- If a pump's shaft seal leaks, water creeps along the shaft toward the motor. This part must throw it off before it gets there.
- Datum: the motor's end face, positive toward the pump. The shaft leaves the motor through a 30 mm opening with 0.3 mm of clearance a side and no rubbing seal.
- Bare shaft: 29.4 mm across, from 0 to 12 mm. A sleeve of 31.75 mm follows.
- The part goes on from the pump end, over a shaft seat of 25.4 mm, before the sleeve is fitted.
- The housing round it is at least 91 mm across and falls toward a drain slot that starts at 12 mm.
- Speed: 1,750 rpm. It may not touch the motor.
- It meets drips of water and traces of bearing grease.
- 2,000 a year.

A plain rubber disc does this without a screw, a groove or a clamp.

- **Bore:** 28 mm on a 29.4 mm shaft, a stretch of 1.4/28 = 5%. That grips the shaft and closes the path along it. The disc still slides loosely over the 25.4 mm seat on its way in.
- **Outside:** 50 mm, well over the 30 mm opening behind it. At 1,750 rpm the rim pulls with 183² × 0.025 = 840 m/s², about 85 times gravity, so water leaves it for the housing wall and runs to the drain.
- **Thickness:** 3 mm. On a 12 mm length of bare shaft it leaves room on both sides, with 5 mm to the motor's face.
- **Material:** NBR, which stands grease as well as water.

The disc is flat and has one thickness, so it is cut from sheet with a steel-rule die.

The model, in CadQuery:

```python
"""Slinger. x = 0 is its face toward the motor, 5 mm from the motor's end face; x points toward the pump."""

import cadquery as cq

SLINGER_BORE = 28
SLINGER_D = 50
SLINGER_T = 3


result = cq.Workplane("YZ").circle(SLINGER_D / 2).circle(SLINGER_BORE / 2).extrude(SLINGER_T)
```
